A floor sweeper's handle plugs into this part, which passes 150 bar water on to the spray bar and 15 N m of levering, fore and aft, to the hood; 20,000 a year. Down its axis from the mouth, the spigot has a 22 mm land to 9.5 mm with a rear key 5 mm wide reaching 13.2 mm from the axis, a 22 mm collar from 15 to 17.5 mm and a sealed tip for an 11 mm bore to 33 mm, while a latch plate of 29 by 2.5 mm, with a front thumb pad of 31 by 16 mm, slides 3.2 mm rearward at 13.5 mm and holds 1,425 N. The hood gives a square seat at 27 mm with a window 24.8 by 20.2 mm, 7 mm deep, and the spray bar a 7.5 mm port, full width to 78.3 mm with a 118° drill cone below, between 4.6 mm tabs with 3.1 mm pin holes at x ±8.8, 69.6 mm down. Two 3.5 mm screws come up through the hood's seat at x ±17.5 mm, and a 4 mm spring behind the latch plate pushes it forward against a 2.2 mm keeper screw.

Levering decides the shape. Rather than hang on its flange, the part is a beam: a 20 mm thick pilot bears in the hood's window, and a fork grips the spray bar's tabs 39 mm lower. That turns 15 N m into a couple of 385 N. The fork is 13 mm thick with a 4.8 mm slot, and pins through it hold the nose in its port.

PA6-GF30, injection moulded, is stiff enough and forms the bores, ribs and button pocket together. The spigot is guided in 22.2 mm and sealed in 11 mm. The stem is 19.6 mm across there, which gives 29 MPa of hoop stress at 150 bar.

A sleeve with about 4 mm of wall surrounds the latch's way, since the latch's thrust ends there. Cheeks beside the button guard it. One slide forms the nose whole, so that no seam crosses its seal.

CAD program (CadQuery, mm):

```python
"""Socket. The origin is on its axis at the handle's hinge, 27 mm above the mouth; Z points up out of the mouth, Y to the rear."""

import math
import cadquery as cq

RIB_DRAFT = 0.6
WALL_DRAFT = 1.0
RIB_SLOPE = math.tan(math.radians(RIB_DRAFT))
FAR = 250
KNUCKLE_Z = 145
LANCE_ANGLE = 50
FILLED_PILOT_D = 3
BOSS_D = 7
FORK_PIN_D = 3
SEAT_S, SEAT_T = -54, 3
SILL_L = 7
SMALL_ROOM = 1.2
STUB_L = 2.8
PLUG_PLAY = 0.2
LEAD_IN = 0.5
MANIFOLD_Z = 59
MANIFOLD_S = (MANIFOLD_Z - KNUCKLE_Z) / math.sin(math.radians(LANCE_ANGLE))
PORT_D = 7.5  # the spray bar's port, which takes the nose
INLET_PORT_END = 7
TAB_T = 4.6
TAB_X = (5.4, 14, 21)
TAB_TOP = 20.5
FORK_W, FORK_T, FORK_END, FORK_PIN_X, FORK_PIN_AT = 24.4, 13, 10.9, 8.8, 15.7
SEAL_D = 11
COLLAR_D = 22
KEY_W = 5
KEY_R = 13.2
KEY_L = 7.5
SOCKET_TOP, SOCKET_D, SOCKET_TUBE_D, RING_T = -27, 40, 29, 2.5
SOCKET_PLAY, SOCKET_FLOOR, SOCKET_SEAL, SOCKET_MOAT_R = 0.2, -50.8, (-52.3, -61), (8.2, 7.4)
STEM_D, STEM_BORE, STEM_RIB, PILOT_T = (19.6, 13), (4.6, 3.3), 2.5, 20
FLANGE_X, FLANGE_FRONT, FLANGE_T = 24, -22, 3
CHEEK_T, CHEEK_TOP = 2.3, -38.5
HOUSING_W, HOUSING_FRONT, HOUSING_FLOOR = 36.5, -21.5, -4
SPINE_T, SLEEVE_WALL = 2.5, 4.2
SOCKET_SCREW_X, SOCKET_SCREW_DEPTH = 17.5, 10.5
PAD_W, PAD_H, PAD_R, PAD_Z, PAD_FACE, PAD_T, PAD_GAP = 31, 16, 4, -38.2, -23, 3, 0.35
LATCH_Z = -40.5
LATCH_T = 2.5
LATCH_W = 29
LATCH_PLAY = 0.15
LATCH_TRAVEL = 3.2
LATCH_SPRING_Y, LATCH_SPRING = (13, 21.6), dict(wire=0.5, outer=4, active_coils=6, free_length=10)
KEEPER_SIZE, KEEPER_PILOT_D, KEEPER_AT, KEEPER_Z = (2.2, 13, 4.2, 1.8), 1.9, (11.5, -14.2), -29.3


def upright(x, y):
    return cq.Plane((x, y, 0), (1, 0, 0), (0, 0, 1))


def rearward(x, z):
    return cq.Plane((x, 0, z), (0, 0, 1), (0, 1, 0))


def lathe(profile, plane=upright(0, 0)):
    """Revolves a profile of (radius, height) about the plane's normal."""
    section = cq.Plane(plane.origin, plane.xDir, plane.yDir * -1)
    return cq.Workplane(section).polyline(profile).close().revolve(360, (0, 0, 0), (0, 1, 0))


def rod(d, start, end, plane=upright(0, 0), draft=0.0):
    """A round feature along the plane's normal, d across at its start, which narrows by the draft toward its end."""
    return lathe([(0, start), (d / 2, start), (d / 2 - abs(end - start) * math.tan(math.radians(draft)), end), (0, end)], plane)


def profile_face(points):
    return cq.Sketch().polygon([*points, points[0]])


def both_sides(half):
    return half + [(-x, y) for x, y in reversed(half) if x]


def lozenge(low, high, ridge=0.0):
    """The section (Y, height) of a plate that is drawn along Y: thickest at the ridge, with draft toward both edges."""
    reach = 45
    fall = reach * RIB_SLOPE
    return [(ridge - reach, low + fall), (ridge, low), (ridge + reach, low + fall), (ridge + reach, high - fall), (ridge, high), (ridge - reach, high - fall)]


def drafted_plate(outline, low, high, normal="Z", ridge=0.0):
    """A plate of that outline between two heights along X or Z, whose faces have draft for a mould that opens along Y."""
    section = lozenge(low, high, ridge)
    if normal == "Z":
        plate = cq.Workplane("XY", origin=(0, 0, low - 1)).placeSketch(outline).extrude(high - low + 2)
        drafted = cq.Workplane("YZ").polyline(section).close().extrude(FAR, both=True)
    else:
        plate = cq.Workplane("YZ", origin=(low - 1, 0, 0)).placeSketch(outline).extrude(high - low + 2)
        drafted = cq.Workplane("XY").polyline([(x, y) for y, x in section]).close().extrude(FAR, both=True)
    return plate.intersect(drafted)


def from_tip(points, tip, way):
    """Places a profile that is measured from a spigot's tip; way is the direction in which the tip points."""
    return [(r, tip - way * t) for r, t in points]


def stub_profile(port_d):
    """From its tip: the stub that carries a small O-ring and its backup ring in a port of that diameter, and the shoulder behind them."""
    r = port_d / 2 - SMALL_ROOM
    return [(r - 0.2, 0), (r, 0.3), (r, STUB_L), ((port_d - PLUG_PLAY) / 2, STUB_L)]


LATCH_TAIL = LATCH_W / 2


def latch_way():
    """The way in which the latch plate slides: it narrows and thins toward its tail, for its draft."""
    tail, front = LATCH_TRAVEL - LATCH_PLAY, PAD_FACE + PAD_T / 2
    r, end, thin = LATCH_W / 2 + LATCH_PLAY, LATCH_TAIL + LATCH_TRAVEL + 1, LATCH_T / 2 + LATCH_PLAY / 2
    wide, thick = r + (tail - front) * RIB_SLOPE, thin + (end - front) * RIB_SLOPE
    way = (
        cq.Workplane("XY", origin=(0, 0, LATCH_Z))
        .moveTo(-r, tail)
        .lineTo(-wide, front)
        .lineTo(wide, front)
        .lineTo(r, tail)
        .threePointArc((0, tail + r), (-r, tail))
        .close()
        .extrude(LATCH_T, both=True)
    )
    section = [(front, LATCH_Z - thick), (end, LATCH_Z - thin), (end, LATCH_Z + thin), (front, LATCH_Z + thick)]
    return way.intersect(cq.Workplane("YZ").polyline(section).close().extrude(FAR, both=True))


def pad_outline(grow):
    return cq.Sketch().rect(PAD_W + 2 * grow, PAD_H + 2 * grow).vertices().fillet(PAD_R + grow)


def pad_loft(rear_grow, rear, front_grow, front):
    """A block with the pad's outline, grown by its own amount at each end."""
    return (
        cq.Workplane("XZ", origin=(0, rear, PAD_Z))
        .placeSketch(pad_outline(rear_grow), pad_outline(front_grow).moved(cq.Location(cq.Vector(0, 0, rear - front))))
        .loft(ruled=True)
    )


def button_room():
    """The button's pocket, the latch's way and the spring's seat."""
    boss_h = SOCKET_TOP - LATCH_Z
    boss = (  # leaves a boss for the keeper screw
        cq.Workplane("XZ", origin=(KEEPER_AT[0], 0, LATCH_Z + boss_h / 2))
        .rect(2.3 * KEEPER_SIZE[0], boss_h)
        .extrude(KEEPER_SIZE[0] - KEEPER_AT[1], taper=RIB_DRAFT)
    )
    return (
        pad_loft(PAD_GAP - 0.2, HOUSING_FLOOR, PAD_GAP, HOUSING_FRONT - 1)
        .cut(rod(SOCKET_TUBE_D, SEAT_S, SOCKET_TOP))
        .cut(boss)
        .union(latch_way())
        .union(rod(LATCH_SPRING["outer"] + 1, -SOCKET_TUBE_D / 2, LATCH_SPRING_Y[1], rearward(0, LATCH_Z), draft=0.5))
    )


FORK_S = MANIFOLD_S + FORK_END
NOSE_END = MANIFOLD_S + INLET_PORT_END - 0.2


def socket_bore():
    guide, seal, (start, end) = (COLLAR_D + SOCKET_PLAY) / 2, SEAL_D / 2, SOCKET_SEAL
    mouth = [(0, SOCKET_TOP), (guide + LEAD_IN, SOCKET_TOP), (guide, SOCKET_TOP - LEAD_IN), (guide, SOCKET_FLOOR)]
    moat = zip(SOCKET_MOAT_R, (start + 0.4, start + 1.2))  # it cores out the floor round the seal's bore
    return [*mouth, *moat, (seal + 0.7, start + 1.2), (seal, start), (seal, end), (STEM_BORE[0] / 2, end - 3), (STEM_BORE[1] / 2, NOSE_END), (0, NOSE_END)]


def keeper_hole():
    _, length, head_d, _ = KEEPER_SIZE
    seat, pilot, end = head_d / 2 + 0.2, KEEPER_PILOT_D / 2, KEEPER_Z - length - 0.7
    return [(0, SOCKET_TOP), (seat, SOCKET_TOP), (seat, KEEPER_Z), (pilot, KEEPER_Z), (pilot, end), (0, end)]


def socket_stem():
    """A beam round the water passage, from the pilot in the hood's window to the fork on the manifold's tabs"""
    wide, slim = (d / 2 for d in STEM_D)
    pilot, fork, side = PILOT_T / 2, FORK_T / 2, FORK_W / 2
    top, foot, crotch = SEAT_S + 1, SEAT_S - SILL_L, MANIFOLD_S + TAB_TOP + 0.5
    shoulder, slot = crotch + STEM_RIB + 0.5, (TAB_T + PLUG_PLAY) / 2
    nose = [((PORT_D - PLUG_PLAY) / 2, shoulder), *from_tip(stub_profile(PORT_D), NOSE_END, -1)[::-1], (0, NOSE_END)]
    stem = lathe([(0, top), (wide, top), (wide, SOCKET_SEAL[1] - 1), (slim, SOCKET_SEAL[1] - 5), (slim - 0.2, shoulder), *nose])
    flanks = profile_face(both_sides([(fork - 0.1, shoulder - 1), (pilot, foot), (pilot, top)]))
    for x in (-side, side - STEM_RIB):
        stem = stem.union(drafted_plate(flanks, x, x + STEM_RIB, "X"))
    web = both_sides([(side - 1, shoulder - 1), (side - 1, top)])
    stem = stem.union(cq.Workplane("XZ").polyline(web).close().extrude(STEM_RIB / 2, both=True))
    stem = stem.union(drafted_plate(profile_face(both_sides([(0, SEAT_S - SEAT_T + 0.8), (pilot, SEAT_S - SEAT_T + 1), (pilot, top)])), -side, side, "X"))
    stem = stem.union(drafted_plate(profile_face(both_sides([(fork - LEAD_IN, FORK_S), (fork, FORK_S + LEAD_IN), (fork, shoulder), (0, shoulder + 0.1)])), -side, side, "X"))
    mouth = both_sides([(slot + LEAD_IN, FORK_S), (slot, FORK_S + LEAD_IN), (slot, crotch)])
    for way in (-1, 1):
        stem = stem.cut(cq.Workplane("YZ", origin=(way * (TAB_X[0] - 0.5), 0, 0)).polyline(mouth).close().extrude(way * side))
        for cheek in (-fork, fork):
            stem = stem.cut(rod(FORK_PIN_D - 0.1, 0, cheek, rearward(way * FORK_PIN_X, MANIFOLD_S + FORK_PIN_AT), -RIB_DRAFT))
    return stem


ring = cq.Sketch().circle(SOCKET_D / 2)
flange = (
    cq.Sketch()
    .segment((-FLANGE_X, 0), (0.3 - FLANGE_X, FLANGE_FRONT))
    .segment((FLANGE_X - 0.3, FLANGE_FRONT))
    .segment((FLANGE_X, 0))
    .arc((FLANGE_X, 0), (0, SOCKET_D / 2), (-FLANGE_X, 0))
    .assemble()
)
# round the latch's way
sleeve = cq.Sketch().push([(0, LATCH_TRAVEL / 2)]).slot(LATCH_TRAVEL - 0.6, LATCH_W + 2 * SLEEVE_WALL, angle=90)

socket = (
    rod(SOCKET_TUBE_D, SEAT_S + 1, SOCKET_TOP - 0.5)
    .union(drafted_plate(ring, SOCKET_TOP - RING_T - 0.3, SOCKET_TOP))
    .union(drafted_plate(flange, SEAT_S, SEAT_S + FLANGE_T))
    .union(drafted_plate(sleeve, LATCH_Z - LATCH_T / 2 - SLEEVE_WALL, LATCH_Z + LATCH_T / 2 + SLEEVE_WALL))
    .union(socket_stem())
)

# Button housing and the cheeks beside it
grow = (HOUSING_W - PAD_W) / 2
socket = socket.union(pad_loft(grow + 0.15, 0, grow - 0.15, HOUSING_FRONT))
guards = (
    cq.Workplane("XZ")
    .pushPoints([(way * (FLANGE_X - CHEEK_T / 2 - 0.15), (SEAT_S + 1 + CHEEK_TOP) / 2) for way in (-1, 1)])
    .rect(CHEEK_T + 0.3, CHEEK_TOP - SEAT_S - 1)
    .extrude(-FLANGE_FRONT, taper=RIB_DRAFT)
    .edges("|X")
    .edges("<Y")
    .edges(">Z")
    .fillet(7)
)
socket = socket.union(guards)
spine = (  # the spine down the back
    cq.Workplane("ZX", origin=(0, SOCKET_TUBE_D / 2 - 1, (SEAT_S + SOCKET_TOP) / 2))
    .rect(SOCKET_TOP - SEAT_S - 2, SPINE_T)
    .extrude((SOCKET_D - SOCKET_TUBE_D) / 2 + 0.7, taper=WALL_DRAFT)
)
socket = socket.union(spine)

# Spring boss, key rib and screw bosses
socket = socket.union(rod(LATCH_SPRING["outer"] + 6.5, LATCH_TAIL, LATCH_SPRING_Y[1] + 2, rearward(0, LATCH_Z), draft=WALL_DRAFT))
key_rib = (
    cq.Workplane("ZX", origin=(0, COLLAR_D / 2, (SOCKET_TOP + LATCH_Z) / 2))
    .rect(SOCKET_TOP - LATCH_Z - 2, KEY_W + 5)
    .extrude(KEY_R + 2.8 - COLLAR_D / 2, taper=WALL_DRAFT)
)
socket = socket.union(key_rib)
for x in (-SOCKET_SCREW_X, SOCKET_SCREW_X):
    top = SEAT_S + SOCKET_SCREW_DEPTH + 1.5
    boss = lathe([(0, SEAT_S + 1), (BOSS_D / 2, SEAT_S + 1), (BOSS_D / 2, top), (1, top + 0.5), (0, top + 0.5)], upright(x, 0))
    socket = socket.union(boss).cut(rod(FILLED_PILOT_D, SEAT_S - 1, SEAT_S + SOCKET_SCREW_DEPTH, upright(x, 0)))

# Bores for the neck's spigot and its key
keyway = (
    cq.Workplane(cq.Plane((0, (KEY_R + 0.4) / 2, SOCKET_TOP + 0.5), (1, 0, 0), (0, 0, -1)))
    .rect(KEY_W + 0.4, KEY_R + 0.4)
    .extrude(KEY_L + 1, taper=RIB_DRAFT)
)
socket = (
    socket.cut(lathe(socket_bore()))
    .cut(keyway)
    .cut(button_room())
    .cut(lathe(keeper_hole(), upright(*KEEPER_AT)))
)

result = socket
```
